I need the top of the welded stand that carries a 230 kg robot arm. Take the centre of its upper face as datum. The arm's iron foot, 408 x 480 mm, sits there on eight M12 x 25 screws at (±130, ±214) and (±173, ±164). The foot is 10 mm thick under the screw heads, and there is no reaching underneath for nuts once the stand is on the floor. Below, box tubes 38.1 mm wide run round the edge and are welded on. The frame's outer faces are at x = ±275 and y = ±320, and its posts will be cut to suit your thickness. The arm tilts the foot with up to 2,500 N m, and once, in a crash, with about 10,000. Shims under the foot are acceptable. Indoors, painted with the frame, 400 a year.

With no access for nuts, the part itself has to hold the threads, and that sets its thickness. The screws reach 25 - 10 = 15 mm into it, 1.25 times their diameter. At 19.05 mm the plate covers that and leaves 4 mm, so the screw tips stay inside. S235 welds to the tubes without preparation.

The outline is 550 x 640 mm, flush with the frame, with 3 mm corners, and is cut by laser. The eight holes are not: a laser leaves a hard, slightly tapered edge in plate this thick, which is poor for a tap. They are drilled and tapped M12 right through in a jig, which also keeps their pattern true to the foot. I don't machine the face after welding, since shims are allowed.

CAD program (build123d, mm):

```python
"""Plinth top. z = 0 is its underside; the brief's datum, the centre of the upper face, is at z = 19.05."""

import math
from typing import NamedTuple
from build123d import *

PITCH = {3: 0.5, 4: 0.7, 5: 0.8, 6: 1, 8: 1.25, 10: 1.5, 12: 1.75}
TAP_DRILL = {3: 2.5, 4: 3.3, 5: 4.2, 6: 5, 8: 6.8, 10: 8.5, 12: 10.2}
POINT = 140                             # of the drills on the mill
JIG_POINT = 118                         # of the drills in a jig
UP = Plane.XY


def corners(x, y, at=(0, 0)):
    return [(at[0] + sx * x, at[1] + sy * y) for sx, sy in ((1, 1), (-1, 1), (-1, -1), (1, -1))]


PLINTH_L, PLINTH_W, PLINTH_TOP_T = 550, 640, 19.05              # the top is too wide to be skimmed after welding, so the base is shimmed
FOOT_BOLTS = corners(130, 214) + corners(173, 164)
FOOT_BOLT = 12


def outline(points):
    """A polygon; a third number rounds that corner."""
    face = Face(Wire.make_polygon([p[:2] for p in points]))
    for x, y, r in (p for p in points if len(p) == 3):
        face = face.fillet_2d(r, [face.vertices().sort_by_distance((x, y, 0))[0]])
    return face if face.normal_at().Z > 0 else -face


def oblong(x0, x1, y0, y1, r=0):
    return outline([(*p, r) if r else p for p in ((x0, y0), (x1, y0), (x1, y1), (x0, y1))])


def turned(profile, on=UP, at=(0, 0)):
    """A solid of revolution through (radius, height) corners."""
    return on.location * Pos(*at) * Solid.revolve(Plane.XZ * outline(profile), 360, Axis.Z)


def cut(*solids):
    add(list(solids), mode=Mode.SUBTRACT)


class Holes(NamedTuple):
    """kind: drill, ream, tap, or sink for a flat counterbore. depth is that of the full size."""
    name: str
    kind: str
    d: float
    spots: list
    top: float
    depth: float
    countersink: float = 0

    @property
    def drill(self):
        return {"tap": TAP_DRILL.get(self.d), "ream": round(self.d - (0.1 if self.d < 13 else 0.5), 1)}.get(self.kind, self.d)

    @property
    def drilled(self):
        return self.depth + {"tap": 1.6 * PITCH.get(self.d, 0), "ream": 1}.get(self.kind, 0)

    def solids(self, point):
        cone = 0 if self.kind == "sink" else self.drill / 2 / math.tan(math.radians(point / 2))
        end = self.top - self.drilled
        full = end if self.kind == "ream" and point == JIG_POINT else self.top - self.depth
        pilot = [(self.drill / 2, z) for z in sorted({end, full}) if self.drill < self.d]
        mouth = [(self.d / 2, self.top - (self.countersink - self.d) / 2), (self.countersink / 2 + 1, self.top + 1)] if self.countersink else [(self.d / 2, self.top + 1)]
        profile = [(0, end - cone), *pilot, (self.d / 2, full), *mouth, (0, self.top + 1)]
        return [turned(profile, at=spot) for spot in self.spots]


class Side(NamedTuple):
    """What is machined from one side of a piece: on the mill, or in a drill jig."""
    plane: Plane
    features: list
    jig: bool = False


def machine(*sides):
    for side in sides:
        for feature in side.features:
            cut(*(side.plane.location * s for s in feature.solids(JIG_POINT if side.jig else POINT)))


PLINTH_TOP_HOLES = Side(UP, [Holes("foot bolts", "tap", FOOT_BOLT, FOOT_BOLTS, PLINTH_TOP_T, PLINTH_TOP_T + 4)], jig=True)


def plinth_top_flat():
    return oblong(-PLINTH_L / 2, PLINTH_L / 2, -PLINTH_W / 2, PLINTH_W / 2, 3)


with BuildPart() as p:
    extrude(plinth_top_flat(), PLINTH_TOP_T)
    machine(PLINTH_TOP_HOLES)

result = p.part
```
